- Holds the end of a lock rod to the inside of a cabinet door, close to the rail that the rod engages.
- Datum: the rod's axis. The door's inner face lies 15 mm from it.
- Rod: 8 mm round, zinc plated, sliding 28 mm lengthwise.
- The rod's far end is on a crank at least 566 mm away, which swings it up to 6 mm sideways in mid-stroke.
- Load: 150 N away from the door's face, when someone pulls at the locked door.
- The door is 2 mm steel, painted after this part is on it.
- Needed: 600 a year.

The rod tilts as it slides, by 6 / 566, or about 0.01 rad. A thin plate with a plain hole lets it: over 4 mm of thickness the tilt uses 0.04 mm of play. I make the hole 8.6 mm, so 0.6 mm is left for paint and tilt together.

The plate stands on edge on the door, welded along its 32 mm side, with the hole centred 15 mm up. It is 24 mm tall, which leaves 4.7 mm of metal beyond the hole. Taken as a small beam across the hole, fixed at both ends, that strip sees about 11 MPa at 150 N. The two free corners are rounded to 8 mm, so they don't catch a hand.

It is laser cut from S235, tumbled to take off the burrs, welded and powder coated with the door.

The model, in CadQuery:

```python
"""Rod guide."""

import cadquery as cq

SHEET = 2
PLATE = 4
ROD_D = 8
ROD_DEPTH = 17

result = (
    cq.Workplane("XY", origin=(0, SHEET - ROD_DEPTH, 0))
    .rect(32, 24, centered=(True, False))
    .extrude(PLATE)
    .edges("|Z and >Y")
    .fillet(8)
    .cut(cq.Workplane("XY").circle((ROD_D + 0.6) / 2).extrude(PLATE))
)
```
